A reach truck's mast rolls forwards and back in its two legs, and this part is the track in the right leg; 100 are needed a year. The rollers are 89.5 mm in diameter and 36 mm wide with 1.5 mm corner radii. They run 164 mm above the floor with their inner ends 408.5 mm and their end pads 445.5 mm from the truck's centreline, and their centres travel from 45 mm ahead of the load axle to 1,195 mm behind it. Each puts up to 17.3 kN on the track, or 25 kN for a moment when a sinking load is stopped; the load wheel starts 467 mm from the centreline and its axle is welded to the part's back, cross walls carry the part at 990 to 1,010 and 1,245 to 1,265 mm behind the axle, and the mast enters from the front but must not roll out again.

The rollers push both up and down, so the track needs two faces and a back: a channel, open inward. It's 128 × 55 mm with 19 mm walls, 1,375 mm long, and ends flush with the rear wall. No such heavy channel is stocked, and a rolled one wouldn't hold the rollers' play, so it's milled from 140 × 60 mm S355 flat bar: roughed out, straightened, then finished. Its inner corners get a radius of 2 mm at most, to clear the rollers' ends.

The flanges stand 90 mm apart and leave the roller 0.5 mm of play. The back fills the space between the pads and the load wheel, with 0.5 mm and 2 mm to spare. About 33 mm of roller bears on the flange, which gives 650 MPa of contact pressure, or 780 for a moment. We accept 800 on plain S355; wear is to be tested.

As a beam between axle and front wall, the rail sees 25 kN × 0.99 m / 4 = 6.2 kNm. Over 116 cm³ that's 53 MPa. The flange bends harder: 25 kN acts 19.5 mm from the back, and spread over 39 mm of the flange's length it gives 208 MPa at the root. S355 this thick yields at 335 MPa, so contact pressure decides, not bending.

An M10 hole is tapped through the lower flange, 18 mm from the front end. The stop screw goes in from above once the mast has entered, and its head blocks the roller.

The part in CadQuery (millimetres):

```python
"""Leg rail, standing on its front end: x points down from mid-height, y inward from the back's outer face, z to the truck's rear."""

import cadquery as cq

RAIL_H, RAIL_W, RAIL_T = 128, 55, 19
RAIL_IN = 410
LEG_TIP = -110
RAIL_OUT = RAIL_IN + RAIL_W
STOP_AT = (RAIL_IN + 19, -92)
BULK_Y = 1245
BULK_T = 20
ROOM_Y = BULK_Y + BULK_T


def both_halves(half):
    return half + [(-x, y) for x, y in reversed(half)]


def channel(height, width, wall):
    """A channel with its back on the x axis and its flanges toward +y."""
    half = [(height / 2, 0), (height / 2, width), (height / 2 - wall, width), (height / 2 - wall, wall)]
    return cq.Workplane("XY").polyline(both_halves(half)).close()


s = 1

rail = channel(RAIL_H, RAIL_W, RAIL_T).extrude(ROOM_Y - LEG_TIP)
stop_hole = (
    cq.Workplane("YZ", origin=(s * RAIL_H / 2, 0, 0))
    .moveTo(RAIL_OUT - STOP_AT[0], STOP_AT[1] - LEG_TIP)
    .circle(10 / 2)
    .extrude(-s * RAIL_T)
)

result = rail.cut(stop_hole)
```
